Spare cutters travel under the motor seat of our drain machine, and this part carries them: three cutters and a small key, under 0.5 kg together. The cutters have 16 mm shanks with a 3.4 mm cross hole, 8.3 mm from the end, to hang by.

The seat's underside is z = 0, x is measured from its middle and y forward. It has two tapped M4 holes at x = ±65, y = 0. The left one holds a hooked clip, 12 mm wide, whose trough is 3.2 mm wide and lies at y = -11, z = -27. The trough is open at the top, with a lip that stands 6.6 mm above its bottom. Your part is fixed at the right-hand hole and rests in the clip.

The plumber must free one end by hand and slide tools off, many times a week. Everything shakes and gets wet. 2,000 a year.

A single bent wire threads through the cutters' cross holes and acts as its own spring. At 3 mm it passes the 3.4 mm holes and lies in the 3.2 mm trough. I take stainless spring steel 301, which stands the wet and the repeated flexing.

At the right, the wire curls into a flat eye with a 6 mm opening for an M4 screw under a washer. From there it turns down and runs straight across at z = -27, ending 11 mm past the clip's centre so there is an end to hold. A bare square cut there would be sharp in a hand that takes it many times a week, so its edge is rounded by 0.5 mm.

To free it, the user lifts the end 6.6 mm over the lip. Over the 135 mm span that bends the wire to about 310 MPa, low for spring steel, so it returns to its place. All bends have a 4.5 mm centre-line radius, so one bending tool makes them all.

The part in CadQuery (millimetres):

```python
"""Cutter rack. Here the seat's underside is z = 224 and its tapped holes lie at y = -113; x is as in the brief."""

import cadquery as cq

SEAT_W = 228
SEAT_T = 4
RACK_D, RACK_V, RACK_W, RACK_HOLE_X, RACK_HOLE_V, EYE_R = 3, -124, 197, 65, -113, 4.5

RACK_TOP = SEAT_W - SEAT_T - RACK_D / 2
START = (-RACK_HOLE_X - 11, RACK_V, RACK_W)
END_ROUND = 0.5  # on the free end, which the hand takes hold of


def rack_path():
    x = RACK_HOLE_X + EYE_R
    points = [
        cq.Vector(*START),
        cq.Vector(x - EYE_R, RACK_V, RACK_W),
        cq.Vector(x, RACK_V, RACK_W + EYE_R),
        cq.Vector(x, RACK_V, RACK_TOP - EYE_R),
        cq.Vector(x, RACK_V + EYE_R, RACK_TOP),
        cq.Vector(x, RACK_HOLE_V, RACK_TOP),
    ]
    edges = [
        cq.Edge.makeLine(points[0], points[1]),
        cq.Edge.makeTangentArc(points[1], cq.Vector(1, 0, 0), points[2]),
        cq.Edge.makeLine(points[2], points[3]),
        cq.Edge.makeTangentArc(points[3], cq.Vector(0, 0, 1), points[4]),
        cq.Edge.makeLine(points[4], points[5]),
        cq.Edge.makeTangentArc(
            points[5],
            cq.Vector(0, 1, 0),
            cq.Vector(RACK_HOLE_X, RACK_HOLE_V - EYE_R, RACK_TOP),
        ),
    ]
    return cq.Workplane(obj=cq.Wire.assembleEdges(edges))


path = rack_path()
d = RACK_D

result = cq.Workplane("YZ", origin=START).circle(d / 2).sweep(path)
result = result.faces("<X").edges().fillet(END_ROUND)
```
